- Holds one motor of a racing quadcopter, 105 mm from the frame's middle, which is the datum along the arm.
- Thrust 11 N upward; crashes on grass and gates. It should weigh no more than 12 g.
- Root: a slot 8.1 mm wide with a round end centred at 19 mm, between two plates 6.00 mm apart. M3 screws pass through at 19 and 31 mm. It must slide out once they are removed.
- Motor: sits on the top face. A clamp comes from below; its posts leave 5.3 mm between them. Its floor, 13.5 mm long where it meets the arm, ends 4.8 mm under the motor and should locate the arm lengthwise.
- Three motor leads of 1.6 mm lie side by side on top.
- The propeller blows down over it.
- 800 a year, also sold as a spare.

Crash strength within 12 g points to 7075-T6. The arm is cut flat from plate, faced to 6 mm so that both plates bear on it.

It is 5 mm wide: enough for three leads (4.8 mm), narrow enough for the clamp's posts, and little in the propeller's way. Round the screws it widens to 8 mm, then tapers between 36 and 46 mm.

The weakest section is at the outer screw, where 4.8 mm of width remains: 11 × 74 / 28.8 = 28 MPa, against a yield of about 500 MPa. A crash may put some 195 N on the motor before the arm bends for good.

A notch 13.8 mm long and 1.2 mm deep under the motor takes the clamp's floor and stops the arm from sliding. The 4.8 mm left above it is held within 0.03 mm, since it sets the squeeze. The arm weighs about 9 g.

The model, in CadQuery:

```python
"""Arm. Cut from plate; all four are alike."""

import cadquery as cq

ARM_W, ARM_H = 5, 6
M3_CLEAR = 3.2
REACH = 105                     # to a rotor axis: a 210 mm diagonal
ARM_TIP, ARM_TIP_R = 117, 1.6
ARM_SCREWS = (19, 31)           # two screws of its own hold each arm; without them it pulls straight out
ROOT_W, FLARE = 8, (36, 46)     # the root is wider round the screws, and narrows from 36 to 46
SADDLE_L, SADDLE_H = 13.8, 1.2  # notch that keys the arm to the motor clamp; what it leaves is held within 0.03


arm = (
    cq.Workplane("XY")
    .moveTo(ARM_SCREWS[0], -ROOT_W / 2)
    .lineTo(FLARE[0], -ROOT_W / 2)
    .lineTo(FLARE[1], -ARM_W / 2)
    .lineTo(ARM_TIP, -ARM_W / 2)
    .lineTo(ARM_TIP, ARM_W / 2)
    .lineTo(FLARE[1], ARM_W / 2)
    .lineTo(FLARE[0], ROOT_W / 2)
    .lineTo(ARM_SCREWS[0], ROOT_W / 2)
    .threePointArc((ARM_SCREWS[0] - ROOT_W / 2, 0), (ARM_SCREWS[0], -ROOT_W / 2))
    .close()
    .extrude(ARM_H)
    .edges("|Z and >X")
    .fillet(ARM_TIP_R)
)

saddle = cq.Workplane("XY", origin=(REACH, 0, 0)).box(
    SADDLE_L, ROOT_W, SADDLE_H, centered=(True, True, False)
)

result = (
    arm.cut(saddle)
    .faces(">Z")
    .workplane(origin=(0, 0, 0))
    .pushPoints([(r, 0) for r in ARM_SCREWS])
    .hole(M3_CLEAR)
)
```
